- Sets a speaker grille and a charging socket back from a robot's rear skin, so that neither stands proud.
- Datum: centre of the socket, seen from behind.
- The 1.5 mm skin has two openings: 68 x 46 mm at the datum, and 150 x 78 mm centred 135 mm left and 13 mm up. Corners R1.5.
- A thin panel behind carries socket and speaker. The socket's flap is 3.5 mm thick and must lie at least 1.5 mm below the skin's outer face.
- Four M4 studs are welded inside the skin, 215 mm left and 36 mm right, each 35 mm down and 61 mm up. Their feet are 5.5 mm across and 1 mm high.
- Room: a switch box begins 58.5 mm right, an insulator block 59.5 mm down.
- Visible edges, indoors; 120 a year.

Two shallow recesses could be folded as boxes and welded in. A single thick sheet with two openings does the same and needs only laser cutting: its thickness is the depth.

I take 4 mm DC01. With the skin's 1.5 mm the panel lies 5.5 mm deep, so the 3.5 mm flap ends 2 mm below the surface. The openings match those in the skin, corner radius included, and the walls look continuous once powder coated.

The outline is 271 x 114 mm, which takes in all four studs and stays 12.5 mm from the switch box. The stud holes are 6.5 mm, wide enough for the studs' feet, so the frame lies flat on the skin. They leave it 0.5 mm of play each way, so it is lined up with the skin's openings before the nuts are tightened; otherwise a step shows in the walls. The nuts that hold the panel clamp it too, so it needs no fixing of its own.

CAD program (FreeCAD, mm):

```python
"""Rear frame. Seen from behind, x runs right and y up; the origin is 227 mm below the socket's centre. z = 0 lies on the panel, and the top face on the skin."""

import FreeCAD as App
import Part
from FreeCAD import Vector

SIDES = -1, 1
STUD_ROOM = 6.5
RECESS_Y = 135
RECESS_Z = 240
RECESS_W = 150
RECESS_H = 78
SOCKET_Z, SOCKET_W, SOCKET_H = 227, 68, 46
REAR_FRAME_T = 4
PANEL_STUDS = [(y, RECESS_Z + k * 48) for y in (-215, 36) for k in SIDES]


def circles(points, d):
    return [Part.makeCylinder(d / 2, REAR_FRAME_T, Vector(x, y, 0)) for x, y in points]


def window(at, w, h, r):
    box = Part.makeBox(w, h, REAR_FRAME_T, Vector(at[0] - w / 2, at[1] - h / 2, 0))
    corners = [e for e in box.Edges if abs(e.CenterOfMass.z - REAR_FRAME_T / 2) < 1e-6]
    return box.makeFillet(r, corners)


def rear_blank(hole):
    (y0, z0), (y1, z1) = PANEL_STUDS[0], PANEL_STUDS[-1]
    blank = window(((y0 + y1) / 2, RECESS_Z), y1 - y0 + 20, z1 - z0 + 18, 5)
    return blank.cut(circles(PANEL_STUDS, hole))


frame = rear_blank(STUD_ROOM)
frame = frame.cut(window((-RECESS_Y, RECESS_Z), RECESS_W, RECESS_H, 1.5))
frame = frame.cut(window((0, SOCKET_Z), SOCKET_W, SOCKET_H, 1.5))

result = frame
Part.show(result)
```
